An upright screw slide on a greenhouse robot needs a cover that sheds drips from its screw and rail. The slide is a channel 64 mm wide and 542 mm long. Heights count from the channel's back: its walls end at 36 mm, and two blocks inside offer flat faces at 54 mm. Each block has two M3 threads, 8 mm either side of the centreline, at 41 and 471 mm from the top end. A carriage runs between the blocks with its core reaching 53 mm. Its arms leave sideways between 37 and 46 mm, then turn forward 33 mm from the centreline. A hand may lean on the cover with 10 N; it must not touch the carriage. Production is 10 a year.

The carriage's arms need an open slot down each side, so the cover can only be a shallow U held at its two blocks. It is 1.5 mm 5052, laser-cut, folded twice and anodised.

It lies on the blocks at 54 mm, 1 mm clear of the carriage's core. Its lips come back to 47 mm, 1 mm short of the arms, and the outside width of 64 mm leaves 1 mm beside them. The full 542 mm of the channel is covered.

Between the screws the sheet spans 430 mm. The lips, only 8.5 mm high, raise its stiffness more than twentyfold: 10 N in the middle bends it about 0.6 mm, inside the 1 mm gap. Flat sheet would rub. Four 3.4 mm holes take the screws.

The part in CadQuery (millimetres):

```python
"""Z cover."""

import cadquery as cq

CLEAR = {2: 2.4, 2.5: 2.9, 3: 3.4, 4: 4.5, 5: 5.5, 6: 6.6, 8: 9, 10: 11}

WIDTH = 64
LENGTH = 542  # of the channel
END = 465  # inner face of the end block
BLOCK_TOP = 54
COVER_T, COVER_LIP = 1.5, 47
END_L = 12
COVER_SCREW_Y = 8
COVER_SCREW_X = 41

top = BLOCK_TOP + COVER_T
cover_screws = [(x, y) for x in (COVER_SCREW_X, END + END_L / 2) for y in (-COVER_SCREW_Y, COVER_SCREW_Y)]

inside = (
    cq.Workplane("XY", origin=(0, 0, COVER_LIP))
    .box(LENGTH, WIDTH - 2 * COVER_T, BLOCK_TOP - COVER_LIP, centered=(False, True, False))
    .edges("|X and >Z")
    .fillet(COVER_T)
)

result = (
    cq.Workplane("XY", origin=(0, 0, COVER_LIP))
    .box(LENGTH, WIDTH, top - COVER_LIP, centered=(False, True, False))
    .edges("|X and >Z")
    .fillet(2 * COVER_T)
    .cut(inside)
    .faces(">Z")
    .workplane(origin=(0, 0, top))
    .pushPoints(cover_screws)
    .hole(CLEAR[3])
)
```
